- A small housing under a robot's brow that holds its front camera, in the rain (IP54).
- Datum: the camera's axis, on the front face of the wall that carries the housing.
- The wall is 3 mm thick. It has an opening 34 × 16 mm on the axis, through which the camera is changed from behind, and a 3.4 mm hole 24 mm to each side.
- Camera: board 30 × 14 mm with screw holes 11.5 mm each side of the lens; lens 10 mm across and 9 mm long. Its microphone needs a sound path 16.6 mm to the left.
- A lens O-ring, 10 × 1.5 mm, is in stock.
- Room: ceiling 11.4 mm above the axis, a window's edge 19.6 mm below, screw wells from 74 mm each side, and 24 mm forward to the robot's face.
- Needed: 20 a year.

Small bosses, a seal gland and a hollow in one piece, for 20 a year: that is a print, in PA12, painted.

The pod is 62 × 22 mm and stands 23 mm forward, 1 mm behind the robot's face, so a wall touches the face and not the lens. It clears the ceiling by 0.4 mm. The front is 2 mm thick with chamfered edges, and the back is open to a hollow 38 mm wide, so the camera goes in through the wall.

Two bosses, 7 mm long, carry the board; the 9 mm lens then ends flush with the front. The O-ring sits round the lens in a 12.4 mm gland. That leaves 1.2 mm for a 1.5 mm cord, a squeeze of 20%. A 1.5 mm hole lets sound in. Left open it would let in rain too, so a 4 mm disc of water-repellent acoustic mesh must be stuck over it from inside.

The solid ends beside the hollow hold M3 heat-set inserts, so screws from behind leave the front clean. They don't keep rain out of the joint: the back's rim, 2 mm wide above and below the hollow, is set on the wall in a bead of sealant that runs all round, outside the screws.

The model, in CadQuery:

```python
"""Camera pod, drawn where it stands in the robot: X forward, Y left, Z up. The brief's datum is at (224, 0, 527.6)."""

import cadquery as cq

LEFT, RIGHT = 1, -1
SIDES = (LEFT, RIGHT)
INSERT_LENGTH = {3: 5, 4: 8}
WALL = 3
SEAM = 0.4
PRINT_PLAY = 0.6  # between a printed piece and what it goes round
FACE_X = 248
GLASS_X = 224
RECESS_TOP = 539
BROW_WIDTH, BROW_HEIGHT, BROW_WALL = 62, 22, 2
BROW_Z = RECESS_TOP - SEAM - BROW_HEIGHT / 2
BROW_SCREWS = [(side * 24, 0) for side in SIDES]  # from the middle of the brow
LENS_D, LENS_LENGTH, CAMERA_SCREW_Y = 10, 9, 11.5
LENS_GLAND, MICROPHONE_Y = 12.4, 16.6


def section(x):
    """A workplane across the body at x, centred on the brow."""
    return cq.Workplane("YZ", origin=(x, 0, BROW_Z))


def insert_holes(x, points, d, beyond=2):
    """The seats of heat-set inserts, with room for the screws' tips."""
    seats = section(x).pushPoints(points).circle((d + 1) / 2).extrude(INSERT_LENGTH[d])
    tips = section(x).pushPoints(points).circle((d + 0.4) / 2).extrude(INSERT_LENGTH[d] + beyond)
    return seats.union(tips)


def window(x0, x1, width, height, radius):
    """A rounded rectangle across the body, from x0 to x1."""
    return section(x0).rect(width, height).extrude(x1 - x0).edges("|X").fillet(radius)


front = FACE_X - 1
inside = front - BROW_WALL
boss_length = LENS_LENGTH - 2
camera_screws = [(side * CAMERA_SCREW_Y, 0) for side in SIDES]

pod = window(GLASS_X, front, BROW_WIDTH, BROW_HEIGHT, 4).faces(">X").edges().chamfer(1)
pod = pod.cut(window(GLASS_X, inside, 2 * (BROW_SCREWS[0][0] - 5), BROW_HEIGHT - 2 * BROW_WALL, 2))

# The bosses and the O-ring's gland that hold the camera behind the wall
pod = pod.union(section(inside).pushPoints(camera_screws).circle(5.5 / 2).extrude(-boss_length))
pod = pod.union(section(inside).circle((LENS_GLAND + 3) / 2).extrude(-2.5))

# The holes for screws, gland, lens and microphone
pod = (
    pod.cut(section(inside - boss_length).pushPoints(camera_screws).circle(1.7 / 2).extrude(6.5))
    .cut(section(inside).circle(LENS_GLAND / 2).extrude(-2.5))
    .cut(section(inside).circle((LENS_D + PRINT_PLAY) / 2).extrude(WALL))
    .cut(section(inside).center(MICROPHONE_Y, 0).circle(1.5 / 2).extrude(WALL))
)

pod = pod.cut(insert_holes(GLASS_X, BROW_SCREWS, 3))

result = pod
```
